This part is the work face of a square welding table. Stops and clamps are pinned into it, and welding current returns through it. 300 are needed a year.

Measured from the table's centre:
- Upright webs 10 mm thick support it from below, centred at 125 and 425 mm either way, in both directions.
- The table's upright sides have their outer faces at 725 mm. The work face ends flush with them.
- Accessories have 16 mm shanks and need bores of 16.0 to 16.1 mm, at 50 ±0.05 mm pitch, with the outer rows 25 mm from the edges.
- Locking bolts come in grips for 10, 12 or 15 mm plate.
- A clamp pulls 2.5 kN at any bore and may bend the face by 0.25 mm. The spread load is 20 kN.
- The welder sets out lengths and angles directly on the face.
- Steel cost matters.

The clamp pull sets the thickness. On a 300 mm bay, simply supported, 10 mm plate bends 0.0116 x 2,500 x 300² / 19.2 million = 0.14 mm, so the thinnest and cheapest grip is enough. The spread load puts only about 860 N on such a bay.

The plate is S355, laser cut over size from 12 mm sheet and welded to the webs. It is then stress relieved and milled to 10 mm. All 841 bores are drilled and reamed after that, since welding would shift the pitch and a laser-cut hole is no fit. Each bore has a 17 mm mouth to lead the pin in.

Grid lines run midway between the bores as vees 1.2 mm wide. Two rules lie 50 mm in from the front and left edges, with ticks every 10 mm. A protractor has rays every 5 degrees, out to 350 mm from its centre. The milled edges are broken by 0.5 mm. The face is oiled, not painted, so that it conducts.

The model, in build123d:

```python
"""Top plate."""

from build123d import *

BORE = 16
BORE_MOUTH = 17  # lead-in chamfer for the pins
PITCH = 50
HOLES = 29
SIDE = HOLES * PITCH
PLATE = 10
EDGE = 0.5  # breaks the milled edges
LINE_W = 1.2
MARK_DEPTH = 0.3
RULE_AT, *LINES = [i * PITCH - SIDE / 2 for i in range(1, HOLES)]  # the first line of the grid is a rule
TICK_STEP = 10
TICK_L = 5
TICKS = [d - SIDE / 2 for d in range(0, SIDE, TICK_STEP) if d % PITCH]
FAN_AT = LINES[0]  # centre of the protractor, in x and y
FAN_R_IN = 50
FAN_R_OUT = 350
FAN_STEP = 5
FAN_ANGLES = range(FAN_STEP, 90, FAN_STEP)

with BuildPart() as top:
    with BuildSketch():
        Rectangle(SIDE, SIDE)
    extrude(amount=PLATE)
    chamfer(top.edges() - top.edges().group_by(Axis.Z)[0], EDGE)
    with BuildSketch(Plane.XY.offset(PLATE)):
        # rules along the front and the left edge
        with Locations(Pos(0, RULE_AT), Pos(RULE_AT, 0) * Rot(Z=90)):
            Rectangle(SIDE, LINE_W)
        with Locations([(at, RULE_AT + TICK_L / 2) for at in TICKS]):
            SlotCenterToCenter(TICK_L, LINE_W, rotation=90)
        with Locations([(RULE_AT + TICK_L / 2, at) for at in TICKS]):
            SlotCenterToCenter(TICK_L, LINE_W)
        # protractor
        with Locations((FAN_AT, FAN_AT)):
            SlotArc(Edge.make_circle(FAN_R_OUT, start_angle=FAN_ANGLES[0], end_angle=FAN_ANGLES[-1]), LINE_W)
            with PolarLocations((FAN_R_IN + FAN_R_OUT) / 2, len(FAN_ANGLES), FAN_STEP, FAN_STEP * len(FAN_ANGLES)):
                SlotCenterToCenter(FAN_R_OUT - FAN_R_IN, LINE_W)
    extrude(amount=-MARK_DEPTH, mode=Mode.SUBTRACT)
    # grid lines: 90 degree vees, midway between the holes
    for plane in (Plane.XZ, Plane.YZ):
        with BuildSketch(plane), Locations([(at, PLATE) for at in LINES]):
            RegularPolygon(LINE_W / 2, 4)
        extrude(amount=SIDE / 2, both=True, mode=Mode.SUBTRACT)
    with Locations((0, 0, PLATE)), GridLocations(PITCH, PITCH, HOLES, HOLES):
        CounterSinkHole(BORE / 2, BORE_MOUTH / 2, PLATE, counter_sink_angle=90)

result = top.part
```
